Each swivelling caster on our cart has a fork with two identical side plates; I need you to draw that plate.

Take the wheels' axis as the datum. The fork's top plate has its underside 131 mm above it, and the swivel axis is 100 mm ahead of it. The leg is welded to that underside, where 180 mm is available front to back, centred on the swivel axis. At the wheel axis it holds a 50 mm round part that must slide in by hand: the axle's head in one leg, a bush in the other.

A caster carries 26 kN at worst, up to 18.5 of it on one leg, plus a 2 kN side push at the floor, 125 mm below the wheel axis. Stay 60 mm clear of the floor and under 25 mm thick. 240 a year.

The load sits 100 mm behind the swivel, so the leg is a bracket that bends most at the top. It therefore tapers from 120 mm at the weld to a 90 mm round eye, with straight edges tangent to the eye. That leaves 30 mm at each end of the weld line to carry the bead round.

In 20 mm plate, 18.5 kN x 100 mm gives 39 MPa at the top, and the direct push 8. The side push falls on one leg alone: the axle is clamped to the leg with the bush, and its head slides in the other. Over the full 256 mm it adds at most 2,000 x 256 / 8,000 = 64 MPa. The sum of 111 MPa is a third of the plate's yield of 345, and suits a welded joint.

The leg is cut from S355 plate by laser, with the hole at 48 mm, which is then bored to 50.3: through 20 mm of plate a laser's cut tapers too much to be sure of 0.3 mm of play. Kept free of paint, the 50.3 mm hole lets axle head and bush slide in, and 20 mm of steel remains around it. The eye ends 80 mm above the floor.

The model, in OpenSCAD:

```openscad
// Fork leg. The eye lies at the origin; the swivel's axis is TRAIL ahead of it.
//
// The plate is drawn lying flat: up on the cart is +Y here, and ahead is -X.

$fn = 96;

SIDES = [-1, 1];
CASTER_D = 250;
TRAIL = 100;
CASTER_Z = CASTER_D / 2;
SLEEVE_D = 50;
LEG_T = 20;
LEG_W = 120;
LEG_EYE_D = 90;
LEG_HOLE = SLEEVE_D + 0.3;
CROWN_Z = 256;

top = CROWN_Z - CASTER_Z;
r = LEG_EYE_D / 2;
ends = [for (s = SIDES) [-TRAIL + s * LEG_W / 2, top]];

module leg() {
    linear_extrude(height = LEG_T)
        difference() {
            hull() {
                circle(r = r);
                polygon([[0, 0], ends[1], ends[0]]);
            }
            circle(d = LEG_HOLE);
        }
}

leg();
```
